Upper-arm half of a child's elbow-driven prosthetic arm. Datum: centre of the elbow axis; x up the arm, y toward the crook, z outward.

- Holds an upper arm 47 mm across, centred at y = −11, with 3 mm foam and two 25 mm straps. Ends below x = 120.
- Hinges outside forearm tabs whose outer faces lie at z = ±27.2, on 14 mm pins. Retaining rings, 17.5 mm across, have their inner faces at z = ±31.2.
- Stops the elbow 13° past straight: there the front edge of the outer hinge arm meets a shoulder on the forearm, at y = −8 to −19 and up to z = 29.5.
- Five 0.55 mm tendons leave the forearm at (−21.5, −29, 21) with the elbow straight. Bending to 90° must draw at least 20 mm. Each pulls up to 45 N.
- Anchors them on three sliding pins, 5.8 mm square and 27 mm long, with about 10 mm of travel, each drawn by a 2.9 × 22 mm screw.
- Elbow is 40 mm wide; skin contact.
- 20,000 hard grips; 40 a year, made to measure.

The tendons pull with 5 × 45 = 225 N on one side only, so that side gets the material. I print the cuff solid in PLA, lying on its inner hinge arm, so that the layers run along both arms.

- The wall is 3.4 mm on a 55 mm bore, open toward the crook.
- The eyes have 2.6 mm of plain bore: 225 / (14 × 2.6) = 6 MPa. The arms grow from 4 to 5 mm at the root, with a rib along the cuff.
- Inside the outer arm a keel, 10 mm wide and 2 mm high, carries the bending past the rim. It stays lower than the foam.
- A closed guide 18 mm behind the axis draws 25 mm of line by 90°. Its mouth is rounded to 2.5 mm to spare the line.
- The tensioner box holds two pins below and one above, so it is only 18 mm wide above its feet. Its rear wall sinks the screw heads, and the pins get 11 mm of travel.

CAD program (FreeCAD, mm):

```python
"""Cuff."""

import math

import FreeCAD as App
import Part
from FreeCAD import Vector

RUN = 0.4  # on the diameter, where a hole turns on its pin
SIDE = 0.3  # between faces that pass each other
LAYER = 0.2  # slanted faces come out stepped by half of this
LEAD = 0.4  # lead-in chamfers
FAR = 80  # reach of a cut that goes right through
ELBOW_PIN_D = 14
CAP_D = 17.5
SKIN_EASE = 1.2
TAB_IN = 22.3
CUFF_SPAN, CUFF_R, CUFF_T, CUFF_Y = (37, 102), 27.5, 3.4, -11
ARM_T, ARM_R, ARM_CORNER, RING_RECESS = 4, 11.5, 7, 0.6
ARM_TOP = CUFF_R + ARM_T
LUG_AT, LUG_R = (-2, -28.5), 12.5
LUG_EDGE = (-13.5, -24)
NOTCH_AT, NOTCH_W, NOTCH_TURN, NOTCH_ROUND = (-4, -29), 3, 168, 1
NOTCH_SEAT, NOTCH_SEAT_D = (-4.5, -30), 5.4
GUIDE_AT, GUIDE_BORE, GUIDE_RISE = (-2, -18, 25.4), (3, 2.6), 25  # the tendons' closed guide under the lug: throat, section, slope
GUIDE_L, GUIDE_W, GUIDE_BELL = 13, 11, 2.5
GUIDE_LIP = 6  # the tunnel's roof ends here, before it thins to a feather edge
RIB_W, RIB_END = 4, 55
SPINE_T, SPINE_RAMP = 1, (10, 14)  # the hinge arms thicken toward the cuff
KEEL_W, KEEL_T, KEEL_SPANS = 10, 2, ((12, 90), (30, 60))  # inside the outer hinge arm, lower than the liner: spans of its foot and its crest
CUFF_CORNER, CUFF_EASE, ROOT_R = 5, 0.8, 5
BOX_Y, BOX_Z, BOX_R, BOX_FRONT, BOX_REAR, BOX_RAKE, BOX_WALL = -15.5, 37.3, 9, 70, CUFF_SPAN[1], 7, 5
BOX_BLENDS = (8, 3)  # its feet: on the cuff's round, which takes the tendons' bending, and beside the strap slots
TENSIONER_W, TENSIONER_L, TENSIONER_X, TENSIONER_PITCH = 5.8, 27, 59, 7.2
TAKE_UP = BOX_REAR - BOX_WALL - TENSIONER_X - TENSIONER_L
TENSIONER_Z = ARM_TOP + SIDE + TENSIONER_W / 2
TENSIONERS = [(BOX_Y + TENSIONER_PITCH / 2, TENSIONER_Z), (BOX_Y, TENSIONER_Z + TENSIONER_PITCH), (BOX_Y - TENSIONER_PITCH / 2, TENSIONER_Z)]
SCREW_HEAD = (5.5, 2.4)
SCREW_HOLE = 3.4
SLOT_W = 3.4
CUFF_STRAP_W, CUFF_STRAP_X, CUFF_SLOT_Y = 25, (54, 82.5), -1
GUIDE = App.Placement(Vector(*GUIDE_AT), App.Rotation(Vector(0, 1, 0), -GUIDE_RISE))
X, Z = Vector(1, 0, 0), Vector(0, 0, 1)


def outline(start, *steps):
    """A closed face: each step is a line's end, or a pair of an arc's middle and end."""
    curves, at = [], start
    for step in (*steps, start):
        if isinstance(step, tuple):
            curves.append(Part.Arc(at, *step))
            at = step[1]
        else:
            curves.append(Part.LineSegment(at, step))
            at = step
    return Part.Face(Part.Wire([curve.toShape() for curve in curves]))


def plate(bottom, thick, *steps):
    """An outline in x and y, raised from its bottom."""
    return outline(*steps).translated(Z * bottom).extrude(Z * thick)


def across(*corners):
    """A cutter right through along y, by its corners in x and z."""
    return outline(*[Vector(x, -FAR, z) for x, z in corners]).extrude(Vector(0, 2 * FAR, 0))


def round_upright(solid, x, y, radius):
    """Fillets the upright edges at x, y."""
    edges = [e for e in solid.Edges if math.hypot(e.CenterOfMass.x - x, e.CenterOfMass.y - y) < 0.01]
    return solid.makeFillet(radius, edges)


def round_along(block, way, radius):
    """Fillets the four edges of a box that run along a direction."""
    edges = [e for e in block.Edges if e.tangentAt(e.FirstParameter).cross(way).Length < 1e-6]
    return block.makeFillet(radius, edges)


def bore(diameter, length):
    """A hole along z with a lead-in at both mouths."""
    r, half = diameter / 2, length / 2
    corners = [(0, -half), (r + LEAD, -half), (r, LEAD - half), (r, half - LEAD), (r + LEAD, half), (0, half)]
    return outline(*[Vector(x, 0, z) for x, z in corners]).revolve(Vector(0, 0, 0), Z, 360)


front, rear = CUFF_SPAN
outer = CUFF_R + CUFF_T
wall = outline(
    Vector(front, ARM_R, outer),
    Vector(front, CUFF_Y, outer),
    (Vector(front, CUFF_Y - outer, 0), Vector(front, CUFF_Y, -outer)),
    Vector(front, ARM_R, -outer),
    Vector(front, ARM_R, -CUFF_R),
    Vector(front, CUFF_Y, -CUFF_R),
    (Vector(front, CUFF_Y - CUFF_R, 0), Vector(front, CUFF_Y, CUFF_R)),
    Vector(front, ARM_R, CUFF_R),
)

# Round-topped tensioner box with a raked mouth
skirt = outer - LAYER


def on_cuff(radius, y):
    """The point above y on a round about the cuff's axis."""
    return Vector(BOX_FRONT, y, math.sqrt(radius**2 - (y - CUFF_Y) ** 2))


def foot(way, blend):
    """The blend of a side of the box into the cuff: its upper end, middle and lower end."""
    side = BOX_Y + way * BOX_R
    centre = on_cuff(skirt + blend, side + way * blend)
    upper = Vector(BOX_FRONT, side, centre.z)
    lower = on_cuff(skirt, CUFF_Y + (centre.y - CUFF_Y) * skirt / (skirt + blend))
    middle = centre + (upper + lower - centre * 2).normalize() * blend
    return upper, middle, lower


# Its feet blend into the cuff
left, right = BOX_Y - BOX_R - BOX_BLENDS[0], BOX_Y + BOX_R + BOX_BLENDS[1] + 1
left_upper, left_middle, left_lower = foot(-1, BOX_BLENDS[0])
right_upper, right_middle, right_lower = foot(1, BOX_BLENDS[1])
box = outline(
    on_cuff(CUFF_R + 1, left),
    (on_cuff(CUFF_R + 1, CUFF_Y), on_cuff(CUFF_R + 1, right)),
    on_cuff(skirt, right),
    (on_cuff(skirt, (right + right_lower.y) / 2), right_lower),
    (right_middle, right_upper),
    Vector(BOX_FRONT, BOX_Y + BOX_R, BOX_Z),
    (Vector(BOX_FRONT, BOX_Y, BOX_Z + BOX_R), Vector(BOX_FRONT, BOX_Y - BOX_R, BOX_Z)),
    left_upper,
    (left_middle, left_lower),
    (on_cuff(skirt, (left + left_lower.y) / 2), on_cuff(skirt, left)),
).extrude(X * (BOX_REAR - BOX_FRONT))
box = box.makeFillet(1, [e for e in box.Edges if e.CenterOfMass.x > BOX_REAR - 0.01 and e.CenterOfMass.z > BOX_Z])
box = box.cut(across((BOX_FRONT, ARM_TOP), (BOX_FRONT + BOX_RAKE, BOX_Z + BOX_R + 1), (BOX_FRONT, BOX_Z + BOX_R + 1)))

# The lug's notch and its seat, with rounded edges: led through here, the tendons shut the hand after only 40 deg, for a stiff elbow
half = NOTCH_W / 2
notch = plate(
    0,
    ARM_T,
    Vector(0, -half),
    Vector(2 * LUG_R, -half),
    (Vector(2 * LUG_R + half, 0), Vector(2 * LUG_R, half)),
    Vector(0, half),
)
notch = notch.transformed(App.Placement(Vector(*NOTCH_AT, CUFF_R), App.Rotation(Z, NOTCH_TURN)).toMatrix())
seat_at = Vector(*NOTCH_SEAT, CUFF_R)
seat = Part.makeCylinder(NOTCH_SEAT_D / 2, ARM_T, seat_at)
seat.rotate(seat_at, Z, NOTCH_TURN)  # the cylinder's seam falls inside the notch
fairlead = Part.makeCylinder(FAR, ARM_T, Vector(0, 0, CUFF_R)).cut(notch.fuse(seat).removeSplitter()).removeSplitter()
fairlead = fairlead.makeFillet(NOTCH_ROUND, [e for e in fairlead.Edges if e.BoundBox.ZLength < 0.01 and e.BoundBox.XMax < FAR / 2])

# The thick root of a hinge arm, with its ramp and a rib along the cuff
edge, bay = CUFF_Y - RIB_W / 2, (front + 1, CUFF_Y + RIB_W / 2)
spine = plate(
    CUFF_R,
    ARM_T + SPINE_T,
    Vector(SPINE_RAMP[0], ARM_R),
    Vector(SPINE_RAMP[0], edge),
    Vector(RIB_END, edge),
    Vector(RIB_END, bay[1]),
    Vector(*bay),
    Vector(bay[0], ARM_R),
)
spine = round_upright(spine, *bay, ARM_CORNER)
spine = spine.makeChamfer(2 * LEAD, [e for e in spine.Edges if e.CenterOfMass.z > ARM_TOP + SPINE_T - 0.01])
spine = spine.cut(across((SPINE_RAMP[0], ARM_TOP), (SPINE_RAMP[1], ARM_TOP + SPINE_T), (SPINE_RAMP[0], ARM_TOP + 2 * SPINE_T)))
# The rib runs out below the tensioners' way in
spine = spine.cut(across((front, ARM_TOP + SPINE_T), (front + RIB_W, ARM_TOP), (RIB_END, outer - LAYER), (RIB_END, ARM_TOP + 2 * SPINE_T)))

# The keel leads the tendons' bending past the cuff's rim, from the hinge arm to the box
sections = []
for depth, (x0, x1) in zip((0, KEEL_T), KEEL_SPANS):
    y1, z = edge + KEEL_W - depth, CUFF_R - depth
    sections.append(Part.makePolygon([Vector(x0, edge, z), Vector(x1, edge, z), Vector(x1, y1, z), Vector(x0, y1, z), Vector(x0, edge, z)]))
keel = Part.makeLoft(sections, True, True)
keel = keel.makeFillet(SKIN_EASE, [e for e in keel.Edges if e.CenterOfMass.z < CUFF_R - LAYER])

# The cuff's wall runs into the outer hinge arm round a corner
root = plate(
    0,
    ARM_TOP,
    Vector(front - 2 * ROOT_R, edge),
    Vector(front - 2 * ROOT_R, CUFF_Y),
    Vector(rear, CUFF_Y),
    Vector(rear, edge - 2 * ROOT_R),
    Vector(front, edge - 2 * ROOT_R),
    Vector(front, edge),
)
root = round_upright(root, front, edge, ROOT_R)
root = root.common(wall.translated(X * (-2 * ROOT_R)).extrude(X * (4 * ROOT_R))).removeSplitter()

# Outer hinge arm, with the lug
neck = (LUG_AT[0] + LUG_R, edge)
side, lug = Vector(-ARM_R, 0), Vector(*LUG_AT)
lean = (Vector(*LUG_EDGE) - side).normalize()
along = (lug - side).dot(lean)
meet = side + lean * (along - math.sqrt(LUG_R**2 - (lug - side).Length ** 2 + along**2))  # where the arm's side runs into the lug's round
outer_arm = plate(
    CUFF_R,
    ARM_T,
    Vector(0, ARM_R),
    (Vector(-ARM_R * math.sqrt(0.5), ARM_R * math.sqrt(0.5)), side),
    meet,
    (lug - Vector(0, LUG_R), Vector(neck[0], LUG_AT[1])),
    Vector(*neck),
    Vector(front, edge),
    Vector(front, ARM_R),
)
outer_arm = round_upright(outer_arm, *neck, ARM_CORNER)
outer_arm = outer_arm.makeChamfer(LEAD, [e for e in outer_arm.Edges if e.CenterOfMass.z > ARM_TOP - 0.01])
outer_arm = outer_arm.common(fairlead)

# The guide's boss lies beside the forearm's tab, and no further in
guide = Part.makeBox(GUIDE_L, GUIDE_W, CUFF_R - TAB_IN, Vector(GUIDE_AT[0] - GUIDE_BELL, GUIDE_AT[1] - GUIDE_W / 2, TAB_IN))
guide = round_along(guide, Z, GUIDE_BELL)
guide = guide.makeFillet(SKIN_EASE, [e for e in guide.Edges if e.CenterOfMass.z < TAB_IN + 0.01])

cuff = wall.extrude(X * (rear - front)).fuse(root).removeSplitter()
cuff = round_upright(cuff, rear, ARM_R, CUFF_CORNER)
# Eased rim on the side of the skin
rim = [(e, e.valueAt((e.FirstParameter + e.LastParameter) / 2) - Vector(0, CUFF_Y)) for e in cuff.Edges]
cuff = cuff.makeChamfer(CUFF_EASE, [e for e, middle in rim if abs(middle.y) > 1 and math.hypot(min(middle.y, 0), middle.z) < CUFF_R + LAYER])
# Plain inner hinge arm
inner_arm = plate(
    -ARM_TOP,
    ARM_T,
    Vector(0, ARM_R),
    (Vector(-ARM_R, 0), Vector(0, -ARM_R)),
    Vector(SPINE_RAMP[0], edge),
    Vector(SPINE_RAMP[0], ARM_R),
)
for part in (inner_arm, outer_arm, spine, spine.mirror(Vector(0, 0, 0), Z), keel, box, guide):
    cuff = cuff.fuse(part).removeSplitter()

# The guide's tunnel: a bell mouth toward the forearm, then up through the lug to the tensioners
half = GUIDE_BORE[0] / 2
bell = half + GUIDE_BELL
slant = GUIDE_BELL * math.sqrt(0.5)
tunnel = plate(
    -GUIDE_BORE[1] / 2,
    GUIDE_BORE[1],
    Vector(-2 * GUIDE_BELL, -bell),
    Vector(-GUIDE_BELL, -bell),
    (Vector(-slant, slant - bell), Vector(0, -half)),
    Vector(2 * GUIDE_L, -half),
    Vector(2 * GUIDE_L, half),
    Vector(0, half),
    (Vector(-slant, bell - slant), Vector(-GUIDE_BELL, bell)),
    Vector(-2 * GUIDE_BELL, bell),
)
cuff = cuff.cut(tunnel.transformed(GUIDE.toMatrix()))
cuff = cuff.cut(
    Part.makeBox(
        GUIDE_AT[0] + GUIDE_L - GUIDE_LIP,
        GUIDE_BORE[0],
        GUIDE_BORE[1] / 2,
        Vector(GUIDE_LIP, GUIDE_AT[1] - half, ARM_TOP - GUIDE_BORE[1] / 2),
    )
)
# Pivot holes and ring recesses
for way in (1, -1):
    cuff = cuff.cut(bore(ELBOW_PIN_D + RUN, ARM_T - RING_RECESS).translated(Z * (way * (CUFF_R + (ARM_T - RING_RECESS) / 2))))
    cuff = cuff.cut(Part.makeCylinder(CAP_D / 2 + SIDE, 2 * RING_RECESS, Vector(0, 0, way * ARM_TOP - RING_RECESS)))
# Slideways, and screw holes that sink the heads
way_l = TAKE_UP + TENSIONER_L + 1
way_w, way_h = TENSIONER_W + SIDE, TENSIONER_W + SIDE + LAYER  # a layer more, for the face that is printed on support
for y, z in TENSIONERS:
    slideway = Part.makeBox(way_l, way_w, way_h, Vector(BOX_REAR - BOX_WALL - way_l, y - way_w / 2, z - way_h / 2))
    cuff = cuff.cut(round_along(slideway, X, 2 * LEAD))
    for diameter, depth in ((SCREW_HOLE, BOX_WALL), (SCREW_HEAD[0] + RUN, SCREW_HEAD[1])):
        cuff = cuff.cut(Part.makeCylinder(diameter / 2, depth, Vector(BOX_REAR - depth, y, z), X))
# Strap slots
for x in CUFF_STRAP_X:
    slot = Part.makeBox(CUFF_STRAP_W + 1, SLOT_W, 2 * ARM_TOP, Vector(x - (CUFF_STRAP_W + 1) / 2, CUFF_SLOT_Y - SLOT_W / 2, -ARM_TOP))
    cuff = cuff.cut(round_along(slot, Z, SLOT_W / 3))

result = cuff.removeSplitter()
Part.show(result)
```
